The controller of a drone's pusher motor lies in a bay in the belly and must shed about 30 W in cruise, on a day of 35 °C, while its case stays below 90 °C. It is 72 x 30 x 14 mm, with its flat face down and M3 threads, 5.5 mm deep, 24 mm ahead of and behind its middle. The bay's opening is 150 x 35 mm, its long side along the flight. The seat lies 3.5 mm inside the belly, with pilot holes for 2.9 mm screws 69.5 mm lengthwise and 12.5 mm sideways from the middle. Air passes outside at about 24 m/s, with rain and grit. The bay must be closed; 200 are needed a year.

The bay needs a lid and the controller a heat sink, so one finned plate does both. Its section is constant along the flow, which suits a 6063-T6 extrusion, sawn to 148 mm, drilled, tumbled and anodised.

The base is 33 mm wide and 1.5 mm thick. An M3 x 6 screw through it still gets 4.5 mm of thread and doesn't bottom. The controller lies on it with thermal paste.

Six fins, 6 mm high and 1.2 mm thick, the two outermost 0.8 mm, run along the flight and stand about 4 mm out of the belly. With the base they offer some 0.015 m². At 50 W/m²K, 30 W warms them by about 40 K, to 75 °C. That is an estimate to test.

The fins are spaced round the screws. The middle gap is 6.8 mm wide and the outer ones 6.6, so the screws' heads fit and no fin is cut. The outer heads are why the two outermost fins are thinner: beside a fin of 1.2 mm, a 5.6 mm head has nothing to spare, and a small error in the extrusion or the drilling keeps it from seating. At 0.8 mm, with the metal taken from their inner sides, these fins leave the heads 0.4 mm.

The part in FreeCAD (millimetres):

```python
"""Belly cover. It carries the pusher's controller on thermal paste, and its fins stand in the outside air."""

import FreeCAD as App
import Part
from FreeCAD import Vector

HANDS = (1, -1)  # the two sides of the middle, along the flight or across it
ESC_SCREWS = [(h * 24, 0) for h in HANDS]
ESC_COVER = (148, 33, 1)
ESC_COVER_SCREWS = (69.5, 12.5)
SINK = (66, 1.5)
# Height; middles and thicknesses. These lie along the flow, and the outermost are thin to clear the cover screws' heads
BELLY_FIN, BELLY_FINS = 6, [(h * y, thick) for h in HANDS for y, thick in ((4, 1.2), (8.5, 1.2), (16.1, 0.8))]


def quad(x, y):
    """The four corners of a hole pattern."""
    return [(h * x, v * y) for v in HANDS for h in HANDS]


def fin_section(wide, high, fins):
    """Round an extruded heat sink, whose base hangs from 0."""
    base = SINK[1]
    teeth = [(round(x + u * thick / 2, 2), -base - z) for x, thick in sorted(fins) for u, z in ((-1, 0), (-1, high), (1, high), (1, 0))]
    points = [(-wide / 2, 0), (-wide / 2, -base), *teeth, (wide / 2, -base), (wide / 2, 0)]
    return [point for point in points if points.count(point) == 1]


section = [Vector(-ESC_COVER[0] / 2, y, z) for y, z in fin_section(ESC_COVER[1], BELLY_FIN, BELLY_FINS)]
cover = Part.Face(Part.makePolygon(section + section[:1])).extrude(Vector(ESC_COVER[0], 0, 0))
holes = [Part.makeCylinder(1.7, SINK[1] + 2, Vector(x, y, -SINK[1] - 1)) for x, y in quad(*ESC_COVER_SCREWS) + ESC_SCREWS]
cover = cover.cut(holes)

result = cover
Part.show(result)
```
